Background: the end of a robot joint is closed by a flat disc inside a glowing ring. The disc also holds the whole light assembly on the joint. Heights are from the tops of three metal pillars.
- Pillars: M3, 5.5 mm across flats, on a 63 mm circle at 60°, 180° and 300°.
- Screws: shoulder screws, 4 mm across and 2.5 mm long under a 6 mm head that is 2.2 mm high. Each has a rubber washer, 0.5 mm thick when squeezed. No head may stand proud.
- Ring: 77 mm bore, with a ledge at height 0 reaching in to 72 mm diameter. Its top is at 4.9 mm, and the disc should lie level with it.
- The ledge has three notches at 0°, 120° and 240°, 4.2 mm wide and 2 mm deep, out to 37.4 mm radius. They must centre the disc.
- Splashes, daily wiping. Quantity: 1,000 a year.

A visible disc with bosses and lugs, needed 1,000 times a year, is a plain injection moulding. PC-ABS is tough enough for screws and knocks.

The disc is 76 mm across, 0.5 mm clear of the ring all round, and 4.9 mm high. Solid, it would sink and warp, so it is hollowed from below to a 2 mm skin and rim. The rim rests on the ledge and is glued to it all round, so that splashes in the gap get no further. Outside each notch 0.6 mm of ledge is left for the glue, and its bead must not break there.

At each pillar a counterbore, 6.6 mm across and 2.9 mm deep, leaves a 2 mm floor. The screw's shoulder seats on the pillar, and the remaining 0.5 mm is the squeezed washer, so the plastic is held by rubber and cannot be overtightened. The head ends 0.2 mm under the surface. Three lugs, 4 mm wide and 1.5 mm deep, drop into the notches with 0.1 mm a side. They stand between the screws and set both centre and angle.

The part in FreeCAD (millimetres):

```python
"""Light face. Its z runs up from the joint's output face; the pillars' tops, height 0 in the brief, lie at z = 116.1."""

import FreeCAD as App
import Part
from FreeCAD import Vector

SHOULDER_D = 4
SHOULDER_HEAD = 6
SHOULDER_HOLE, SHOULDER_CBORE = SHOULDER_D + 0.4, SHOULDER_HEAD + 0.6
BEARING_LIP = 1.5
WAVE = 1
COIL_GAP = 1
PLATE_LIP = 2.5
PILLAR_R = 31.5
PILLARS = (60, 180, 300)
LOWER_PILLAR, LIGHT_PILLAR = 18, 20
BOARD_T = 1.6
KEEPER_T = 1.5
CAP_WALL = 2
BEARINGS = {6803: (17, 26, 5), 6804: (20, 32, 7)}

# joint size 14
gear_l = 24
stack, turns = 8, 4
front, rear = 6804, 6803
upper_pillar = 16

# stations along the axis
front_at = gear_l + BEARING_LIP + WAVE
floor = front_at + BEARINGS[front][2]
stack_at = floor + COIL_GAP + turns
plate_at = stack_at + stack + turns + COIL_GAP
brake_at = plate_at + BEARINGS[rear][2] + PLATE_LIP
board_at = brake_at + LOWER_PILLAR
board_top = board_at + BOARD_T
keeper_at = board_top + upper_pillar
keeper_top = keeper_at + KEEPER_T

LIGHT_TOP = 121
LIGHT_FACE_R = 38
LIGHT_SEAT = keeper_top + LIGHT_PILLAR
LIGHT_PLAY = 0.1
LIGHT_LUGS, LUG_W, LUG_T, LUG_H = 3, 4, 1.1, 1.5  # three lugs centre and clock the face in the ring

LEDGE_R = LIGHT_FACE_R - CAP_WALL
LIGHT_CBORE_R, LIGHT_CBORE = SHOULDER_CBORE / 2, LIGHT_TOP - LIGHT_SEAT - CAP_WALL


def around(shape, angles):
    """Copies of a shape, turned about the z axis."""
    return [shape.rotated(Vector(0, 0, 0), Vector(0, 0, 1), a) for a in angles]


def light_face_outside():
    face = Part.makeCone(LIGHT_FACE_R, LIGHT_FACE_R - 0.2, LIGHT_TOP - LIGHT_SEAT, Vector(0, 0, LIGHT_SEAT))
    rim = [e for e in face.Edges if e.CenterOfMass.z > LIGHT_TOP - 0.01]
    face = face.makeFillet(0.8, rim)
    cbore = Part.makeCone(LIGHT_CBORE_R, LIGHT_CBORE_R + 0.1, LIGHT_CBORE, Vector(PILLAR_R, 0, LIGHT_TOP - LIGHT_CBORE))
    return face.cut(around(cbore, PILLARS))


def light_face_room():
    room = Part.makeCone(LEDGE_R, LEDGE_R - 0.2, LIGHT_TOP - LIGHT_SEAT - CAP_WALL, Vector(0, 0, LIGHT_SEAT))
    room.rotate(Vector(0, 0, 0), Vector(0, 0, 1), PILLARS[0])  # the cone's seam lies inside a screw boss
    at = Vector(PILLAR_R, 0, LIGHT_SEAT)
    boss = Part.makeCone(LIGHT_CBORE_R + 1.6, LIGHT_CBORE_R + 1.8, LIGHT_TOP - LIGHT_SEAT, at)
    hole = Part.makeCylinder(SHOULDER_HOLE / 2, CAP_WALL, at)
    return room.cut(around(boss, PILLARS)).fuse(around(hole, PILLARS))


def make_light_face():
    face = light_face_outside().cut(light_face_room())
    lug = Part.makeBox(LUG_T, LUG_W, LUG_H, Vector(LEDGE_R + LIGHT_PLAY, -LUG_W / 2, LIGHT_SEAT - LUG_H))
    lugs = around(lug, [360 / LIGHT_LUGS * k for k in range(LIGHT_LUGS)])
    return face.fuse(lugs).removeSplitter()


result = make_light_face()
Part.show(result)
```
